This is the floor of a drone's seed spreader. Seed falls through it onto a spinning disc, and none may fly upward. It also carries the drive. 20,000 a year.

Datum: the disc's axis, z = 0 on the floor's upper face.
- A flat rotary gate lies on that face, bored 44.4 mm. It has four windows, radius 27 to 62 mm, each 41.5° wide, and turns 45° to shut.
- The gear motor, 52 mm across and 1.1 kg, stands with its foot at z = 8. It has a 15.8 mm spigot and three tapped M4 holes at 14.5 mm radius. Its reaction is up to 6.8 N m.
- The housing above ends at z = 0 with a 100 mm radius. Screws, 2.9 mm tapping, come down at 94 mm radius, at ±35° and ±145°, from 9 mm up. They are 9.5 mm long and first pass 2 mm of the housing, which has a socket for a boss under each, 6.9 mm across at its mouth and 7 mm deep. A box on it, 90 mm wide, reaches out to y = −106, open below. A drum for the gate's drive, 47 mm across and centred at y = −90, bulges past it and is open below too.
- The disc, 248 mm across, has vanes up to z = −12, falling to −19 at its rim.

Abrasive grain, fertiliser, washing.

One part has to be floor, motor mount and deflector, and grain will scour it. I mould it in PA6-GF30, 3 mm thick, which is stiff and needs no coating.

A hub 44 mm across rises 8 mm to the motor's foot and also centres the gate. The motor's 6.8 N m reaches three screws at 14.5 mm, so 156 N each. On 4 x 3 mm of plastic that is 13 MPa.

Four outlets match the gate's windows, about 45 cm² in all. Shut, the edges overlap by 3.5° on each side.

Outside the housing the floor becomes a brim of 143 mm radius, 19 mm more than the disc. It slopes down to z = −9 at 127 mm radius, then more steeply to z = −19, level with the vanes' tips, which turns seed that strikes it downward. A brim that ends at the bend does not stop all of it: its edge is 10 mm above the vanes' tips and only 3 mm outside them, so seed that leaves them rising at up to 73° gets past. The full brim stops whatever rises from the tips. Seed flung level still flies out under it, and seed from the disc's face, at z = −24.5, gets past only if it rises at less than 16°. That much of the miss remains, for a brim low enough to stop it would stop the level throw too. It has to be caught farther out, by fenders on the airframe, and until a trial with seed shows that they do, the need is not met. The vanes pass at least 9 mm below the floor.

The drive box and the drum overhang this slope, so a low sill fills the gap and closes both from below. Four bosses stand up into the housing and take the screws from above, away from the seed.

The model, in CadQuery:

```python
"""Guard. The head's floor with the seed outlets and the drive's seat; its brim turns down seed that strikes it.
The floor's upper face, z = 0 in the brief, is at z = 304 here."""

import math
import cadquery as cq

DRAFT = 1
RIB_DRAFT = 0.5
CLEAR = {3: 3.4, 4: 4.5, 5: 5.5, 6: 6.6, 8: 8.2}
PILOT = {2.9: 2.3, 3.5: 2.8, 4.2: 3.3, 4.8: 3.9}


def sin(a):
    return math.sin(math.radians(a))


def cos(a):
    return math.cos(math.radians(a))


def tan(a):
    return math.tan(math.radians(a))


def polar(r, *angles):
    return [(r * cos(a), r * sin(a)) for a in angles]


FLOOR_T = 3
GUARD_R = 127  # here the brim bends down to its lip
LIP_R, LIP_Z = 143, 285  # level with the vanes' tips: lower, it would stop seed flung level
GUARD_Z = 304
SKIRT_R = 100
HEAD_WALL = 2.5
HEAD_SCREWS = polar(94, -35, 35, 145, 215)
OUTLET = (27, 62)
OUTLET_SPAN = 41.5
OUTLETS = range(0, 360, 90)
MODULE = 1.5
GATE_TEETH = 96
PINION_TEETH = 24
PINION_Y, DRUM_D = -MODULE * (GATE_TEETH + PINION_TEETH) / 2, 47
DRIVE_Z = (312, 462)
DRIVE_SCREWS = polar(14.5, 90, 210, 330)
BOX_X = 45
BOX_Y = -106


def turned(profile):
    """A profile of (radius, height) revolved about the z axis."""
    return cq.Workplane("XZ").polyline(profile).close().revolve(360, (0, 0, 0), (0, 1, 0))


def posts(spots, d, z0, z1, draft=DRAFT):
    """Round bosses or cored holes, d across at z0, that narrow toward z1."""
    high = abs(z1 - z0)
    post = cq.Solid.makeCone(
        d / 2, d / 2 - high * tan(draft), high, cq.Vector(0, 0, z0), cq.Vector(0, 0, math.copysign(1, z1 - z0))
    )
    return cq.Workplane("XY").pushPoints(spots).eachpoint(post)


under, seat = GUARD_Z - FLOOR_T, DRIVE_Z[0]


def box_and_drum(wall, draft):
    """The drive box and the pinion's drum, moved in by wall, which narrow downward."""
    high = GUARD_Z - (under - 4)
    by = 2 * high * tan(draft)
    wide, deep = 2 * (BOX_X - wall), -80 - BOX_Y
    return (
        cq.Workplane("XY", origin=(0, (BOX_Y - 80) / 2 + wall, GUARD_Z))
        .rect(wide, deep)
        .workplane(offset=-high)
        .rect(wide - by, deep - by)
        .loft(ruled=True)
        .union(posts([(0, PINION_Y)], DRUM_D - 2 * wall, GUARD_Z, under - 4, draft))
    )


# closes the drive box and the pinion's drum where they overhang the brim
sill = (
    box_and_drum(0, -DRAFT)
    .cut(box_and_drum(HEAD_WALL, DRAFT))
    .cut(turned([(0, under + 1), (SKIRT_R, under + 1), (GUARD_R, under - 5), (0, under - 5)]))
)

guard = (
    turned([(8, seat), (22, seat), (22, GUARD_Z), (SKIRT_R + 1, GUARD_Z), (GUARD_R + 1, under - 3.5), (LIP_R, LIP_Z + 3), (LIP_R, LIP_Z),
            (GUARD_R, under - 6), (SKIRT_R, under), (19.4, under), (19, seat - 3), (8, seat - 3)])
    .edges(cq.selectors.BoxSelector(
        (-LIP_R - 1, -LIP_R - 1, LIP_Z + 2), (LIP_R + 1, LIP_R + 1, LIP_Z + 4), boundingbox=True))
    .fillet(0.8)
    .union(sill)
)

# Windows in the shape of ring sectors, which narrow upward
window = (
    cq.Sketch()
    .circle(OUTLET[1])
    .circle(OUTLET[0], mode="s")
    .polygon([(0, 0), *polar(2 * OUTLET[1], 90 - OUTLET_SPAN / 2, 90 + OUTLET_SPAN / 2), (0, 0)], mode="i")
    .vertices()
    .fillet(2)
)
outlet = cq.Workplane("XY", origin=(0, 0, under)).placeSketch(window).extrude(FLOOR_T, taper=DRAFT)
for a in OUTLETS:
    guard = guard.cut(outlet.rotate((0, 0, 0), (0, 0, 1), a - 90))

guard = guard.cut(posts(DRIVE_SCREWS, CLEAR[4], seat, seat - 3))

# Bosses that take a tapping screw
guard = guard.union(posts(HEAD_SCREWS, 2.2 * 2.9, GUARD_Z + 7, GUARD_Z - 1, -RIB_DRAFT)).cut(
    cq.Workplane("XY", origin=(0, 0, GUARD_Z + 7)).pushPoints(HEAD_SCREWS).circle(PILOT[2.9] / 2).extrude(-8.2)
)

result = guard
```
